Between the yaw servo of a light robot arm and the bracket of its next joint lies one part, which turns up to 150 degrees each way. Below it is the servo's horn, 22 mm across, with four M2 threads on a radius of 8 mm, on the x and y axes, and a screw recess of 6 mm in the middle; above, the bracket covers 38.1 mm along x and 25 mm along y about the same centre and has the same four holes, and its screws go right through. Two leads of 2.5 and 3 mm must be tied down on the −x side, clear of the bracket, with a 2.5 mm cable tie that needs 6.4 mm of room inside it. A level arm tilts the joint with 0.28 N m. The workshop makes two a year, for indoor use.

Four screws clamp bracket, part and horn in one stack, so a flat disc does the job. I cut it from black ABS, 4 mm thick. The tilting moment is only 0.28 N m, and the horn and the bracket support it from both faces.

The leads set the diameter. The bracket ends 19 mm from the centre, so the tie's hole goes at 21.5 mm, where its 3.4 mm bore just misses the bracket. The tie loops from there round the edge of the disc. With 6.4 mm of room for the leads beside it, the rim has to lie at 29 mm, which makes the disc 58 mm across. The rim stands 12 mm past the front edge of the frame below but, being round, sweeps no corner further out as it turns.

The outline is routed, not laser-cut: ABS melts under a laser and gives off toxic fumes, hydrogen cyanide among them. The four 2.4 mm screw holes and the tie's hole are drilled in a jig, because their places matter more than the rim's. A 6 mm hole in the middle leaves the horn's own screw free.

The part in FreeCAD (millimetres):

```python
"""Turntable."""

import FreeCAD as App
import Part
from FreeCAD import Vector

CLEAR = {2: 2.4, 3: 3.4, 4: 4.5, 5: 5.5, 6: 6.6}
TURNTABLE_TIE_X = -21.5
HORN_R = 8
HORN_HOLES = [(HORN_R, 0), (0, HORN_R), (-HORN_R, 0), (0, -HORN_R)]
TURNTABLE_D, TURNTABLE_T = 58, 4


def drill(shape, d, places, depth):
    holes = [Part.makeCylinder(d / 2, depth + 2, Vector(x, y, -1)) for x, y in places]
    return shape.cut(holes)


disc = Part.makeCylinder(TURNTABLE_D / 2, TURNTABLE_T)
disc = drill(disc, 6, [(0, 0)], TURNTABLE_T)
disc = drill(disc, CLEAR[2], HORN_HOLES, TURNTABLE_T)
disc = drill(disc, CLEAR[3], [(TURNTABLE_TIE_X, 0)], TURNTABLE_T)

result = disc
Part.show(result)
```
